The body of a kitchen tap stands on the worktop, carries a swinging spout and two valves, and joins their waterways; 20,000 are needed a year. Measured from the hole's centre on the worktop (z up, y back), an M34 x 1.5 shank enters to z = 14, and through it an M16 x 1 hose guide, 6.8 mm off centre, and four M8 x 1 hose ends on a 12 mm radius screw in at z = 52, beside a 1 x 4 mm lead; at z = 83.5 a 35 mm mixer cartridge with a ported base at x = 24 lies under an M38 x 1.5 nut, opposite a G1/2 headwork with its flange at x = -46, each under a 43.5 mm drum 65.3 mm out. The spout turns 55 degrees each way in 25 mm bearings between z = 146 and 176 at y = 10.5, loads them with 23 N m and its stop with 700 N, and passes a 12.5 mm hose plug; an M3 screw through the neck's back at z = 161 keeps the spout down. A 47 mm gasket, 2 mm thick, seals the foot on the worktop, O-rings in plain 8.2 mm sockets seal the four hose ends, and supply water is proofed at 25 bar.

At this volume a permanent die pays, so the body is gravity-cast in brass CC754S round sand cores, then turned, milled, polished and powder coated with threads and seats masked. A solid body would weigh about 3.5 kg before its bores are cut. I keep metal only where water runs: a block from z = 52 to 103, with a cored room below (3.5 mm wall) and another above.

Passages of 5 and 5.5 mm are straight drillings, from the block's underside or through an arm's open mouth, so none needs a plug. Hose and lead get separate holes, 13.5 and 4.5 mm, and a 24 mm funnel leads the plug into the first.

The arms are 43.5 mm across to match the drums, which leaves 2.75 mm outside the M38 thread. Blends of 9 mm join them to the column. The neck is 31 mm outside, a 3 mm wall: 23 N m gives about 14 MPa. Below its bearing seat a 70 degree lug, 6 mm high, stops the spout. Its inner face is machined in line with the seat.

The model, in CadQuery:

```python
"""Body."""

from math import cos, radians, sin
import cadquery as cq

FOOT_D, NECK_D, NECK_Z = 52, 31, 176
COLUMN = [FOOT_D] * 7 + [51.5, 50, 47.5, 44, 40.3, 36.6, 33.6, 31.8, 31.1, NECK_D]  # diameters at even steps from foot to neck
COLUMN_ROWS = [(k * NECK_Z / (len(COLUMN) - 1), d) for k, d in enumerate(COLUMN)]
NECK_Y = (FOOT_D - NECK_D) / 2
ARM_D = 43.5
ARM_Z = 83.5
ARM_END = 64.5
BLEND = 9
EDGE = 0.4
WALL, BLOCK_Z0, BLOCK_Z1, NECK_CORE, TOOL_ROOM = 3.5, 52, 103, 23, 1.3  # cored rooms under and over the valve block
HOSE_WAY_D, FUNNEL_D, LEAD_WAY_D, LEAD_WAY_R = 13.5, 24, 4.5, 4.5  # hose and sensor lead each have a hole through the block
SHANK_D = 34
SHANK_PITCH = 1.5
SHANK_BORE = 30
SHANK_IN = 14
SHANK_NOSE = 2.5
SEAL_D = 47
SEAL_RECESS = 1.6
GUIDE_D = 16
GUIDE_R = 6.8
GUIDE_ANGLE = 135
GUIDE_IN = 13
TAIL_R = 12
TAIL_STEP = 59
TAIL_THREAD = 8
TAIL_IN = 10
SOCKET_D = 8.2
SOCKET_DEPTH = 3.5
TAILS = {name: GUIDE_ANGLE - 180 + (1.5 - k) * TAIL_STEP for k, name in enumerate(("mixed", "hot", "cold", "filter"))}
PORTS, LUGS, LUG_D = {"mixed": (5, 0), "hot": (-7, 8), "cold": (-7, -8)}, [(6, -12), (6, 12)], 3.5  # foot of the 35 mm cartridge, its lever toward -x at mid-mix
PASSAGE_D, PORT_RISE, FEED_D, FEED_Y, DRAIN_Z = 5.5, 2, 5, -1.5, 68
FLOOR_X = 24
CARTRIDGE_D = 35
CARTRIDGE_H = 30
CARTRIDGE_BORE = CARTRIDGE_D + 0.4
RING_H = ARM_END - FLOOR_X - CARTRIDGE_H
RING_D = 38
RING_PITCH = 1.5
RING_DEPTH = RING_H + 2
G_HALF = 20.955
G_LENGTH = 9
CHAMBER_D = 19.15
SEAT_X = 24
FLANGE_X = 46
RECESS_D = 36
MIX = 90
SWIVEL = 55
NECK_BORE = 25
SPIGOT_BORE = 17
BORE_DEPTH = 30
STOP_H = 6
STOP_Z = NECK_Z - BORE_DEPTH
STOP_BORE, STOP_STOCK = SPIGOT_BORE + 0.6, 1  # the lug's face is milled in line with the bearing seat, clear of the hose's liner in the spout's 17 mm bore
KEEPER_D = 3
KEEPER_Z = NECK_Z - BORE_DEPTH / 2
RIGHT = cq.Workplane("YZ", origin=(ARM_END, 0, ARM_Z))
LEFT = cq.Workplane("YZ", origin=(-ARM_END, 0, ARM_Z))
CARTRIDGE_SEAT = cq.Plane(
    (FLOOR_X, 0, ARM_Z), (0, cos(radians(MIX / 2)), -sin(radians(MIX / 2))), (1, 0, 0)
)  # mid-mix lies halfway between upright (hot) and forward (cold)


def polar(r, angle, z=0):
    return cq.Vector(r * cos(radians(angle)), r * sin(radians(angle)), z)


def turned(profile, start=(0, 0, 0), way=(0, 0, 1)):
    """Revolves (radius, z) points about an axis."""
    solid = cq.Workplane("XZ").polyline(profile).close().revolve().val()
    return cq.Workplane(obj=solid.moved(cq.Plane(start, normal=way).location))


def drilled(start, way, d, depth):
    """A hole with a drill's point."""
    return turned([(0, 0), (d / 2, 0), (d / 2, depth), (0, depth + 0.3 * d)], start, way)


def column(rows, wall=0, ruled=False):
    """A loft through (height, diameter) circles that share the column's straight back, less a wall."""
    circles = [
        cq.Workplane(cq.Plane((0, (FOOT_D - d) / 2, z), (0, 1, 0), (0, 0, 1))).circle(d / 2 - wall).val()
        for z, d in rows
    ]
    return cq.Workplane(obj=cq.Solid.makeLoft(circles, ruled))


def aimed(start, end, d, before=0):
    """A hole from in front of one point to just past another."""
    way = (end - start).normalized()
    return start - way * before, way, d, (end - start).Length + before + 1


def passages():
    """The body's plain drilled holes: start, direction, diameter, depth. Each slanted one lines up with the mouth of an arm."""
    holes, ports = [], {name: CARTRIDGE_SEAT.toWorldCoords(at) for name, at in PORTS.items()}
    for name, angle in TAILS.items():
        mouth, top = polar(TAIL_R, angle, BLOCK_Z0), polar(TAIL_R, angle, ports[name].z + PORT_RISE if name in ports else DRAIN_Z)
        holes += [(mouth, (0, 0, 1), SOCKET_D, SOCKET_DEPTH), aimed(mouth, top, PASSAGE_D)]
        holes.append(aimed(ports[name], top, PASSAGE_D, 2) if name in ports else aimed(cq.Vector(-FLANGE_X - 6, 0, ARM_Z), top, PASSAGE_D, -12))
    holes.append(aimed(cq.Vector(-SEAT_X, FEED_Y, ARM_Z), polar(TAIL_R, TAILS["cold"], ARM_Z), FEED_D, 2))
    holes += [(CARTRIDGE_SEAT.toWorldCoords(at), (-1, 0, 0), LUG_D + 0.2, 3) for at in LUGS]
    return holes + [(polar(r, GUIDE_ANGLE, BLOCK_Z0), (0, 0, 1), d, BLOCK_Z1 - BLOCK_Z0 + 1) for r, d in ((GUIDE_R, HOSE_WAY_D), (-LEAD_WAY_R, LEAD_WAY_D))]


def tappings():
    """The 1 mm pitch threads in the block's underside: mouth, diameter, depth of the thread, depth of its tap drill."""
    return [(polar(TAIL_R, angle, BLOCK_Z0), TAIL_THREAD, TAIL_IN + 1.5, TAIL_IN + 3) for angle in TAILS.values()] + [(polar(GUIDE_R, GUIDE_ANGLE, BLOCK_Z0), GUIDE_D, GUIDE_IN - 2, GUIDE_IN)]


def body_outside():
    joints = cq.selectors.BoxSelector(
        (-FOOT_D, -FOOT_D, ARM_Z - ARM_D), (FOOT_D, FOOT_D, ARM_Z + ARM_D), boundingbox=True
    )
    arms = LEFT.circle(ARM_D / 2).extrude(2 * ARM_END)
    return column(COLUMN_ROWS).union(arms).edges(joints).fillet(BLEND)


def body_core():
    """The cast hollow, from foot to neck."""
    r = FOOT_D / 2 - WALL
    core = turned([(0, 0), (SHANK_BORE / 2, 0), (SHANK_BORE / 2, SHANK_IN + 3), (r, SHANK_IN + 6), (r, BLOCK_Z0 - 3), (r - 3, BLOCK_Z0), (0, BLOCK_Z0)])
    for mouth, d, *_ in tappings():  # room for the countersinks and the hose guide, however the core lies
        core = core.union(cq.Workplane(origin=(mouth.x, mouth.y, SHANK_IN - 1)).circle(d / 2 + TOOL_ROOM).extrude(8))
    link = HOSE_WAY_D / 2 - 1
    core = core.union(
        turned([(0, BLOCK_Z0), (link, BLOCK_Z0), (link, BLOCK_Z1 - 7), (FUNNEL_D / 2, BLOCK_Z1), (0, BLOCK_Z1)], polar(GUIDE_R, GUIDE_ANGLE))
    )
    core = core.union(
        column([(BLOCK_Z1, COLUMN[10]), COLUMN_ROWS[12], (NECK_Z - BORE_DEPTH - 3, NECK_D), (NECK_Z, NECK_D)], (NECK_D - NECK_CORE) / 2, ruled=True)
    )
    # the swivel's stop
    x, y = NECK_D * cos(radians(SWIVEL)), NECK_D * sin(radians(SWIVEL))
    base = cq.Workplane(origin=(0, NECK_Y, STOP_Z - STOP_H))
    stop = base.polyline([(0, 0), (x, y), (-x, y)]).close().extrude(STOP_H + 1)
    stop = stop.cut(base.circle(STOP_BORE / 2 - STOP_STOCK).extrude(STOP_H + 1))
    return core.cut(stop)


foot = cq.Workplane("XY")
neck = cq.Workplane("XY", origin=(0, NECK_Y, NECK_Z))

body = (
    body_outside()
    .edges("<X or >X or >Z")
    .chamfer(EDGE)
    .cut(body_core())
    .cut(foot.circle(SHANK_D / 2).extrude(SHANK_IN - SHANK_NOSE))
    .cut(foot.circle((SHANK_D - SHANK_PITCH) / 2).extrude(SHANK_IN))
    .cut(foot.circle(SEAL_D / 2 + 0.5).extrude(SEAL_RECESS))
    .cut(neck.circle(NECK_BORE / 2).extrude(-BORE_DEPTH))
    .cut(neck.circle(STOP_BORE / 2).extrude(-(BORE_DEPTH + STOP_H + 1)))
    .cut(RIGHT.circle(CARTRIDGE_BORE / 2).extrude(-(ARM_END - FLOOR_X)))
    .cut(RIGHT.circle((RING_D - RING_PITCH) / 2).extrude(-(RING_DEPTH + 2 * RING_PITCH)))
    .cut(RIGHT.circle(RING_D / 2).extrude(-RING_DEPTH))
    .cut(LEFT.circle(RECESS_D / 2).extrude(ARM_END - FLANGE_X))
    .cut(LEFT.circle(G_HALF / 2).extrude(ARM_END - FLANGE_X + G_LENGTH))
    .cut(LEFT.circle(CHAMBER_D / 2).extrude(ARM_END - SEAT_X))
)
for hole in passages():
    body = body.cut(drilled(*hole))
for mouth, d, thread_depth, depth in tappings():
    body = body.cut(turned([(0, 0), (d / 2 + 0.5, 0), (d / 2, 0.5), (d / 2, thread_depth), (0, thread_depth)], mouth))
    body = body.cut(drilled(mouth, (0, 0, 1), d - 1, depth))
body = body.cut(drilled((0, FOOT_D / 2 + 1, KEEPER_Z), (0, -1, 0), KEEPER_D, 7))

result = body
```
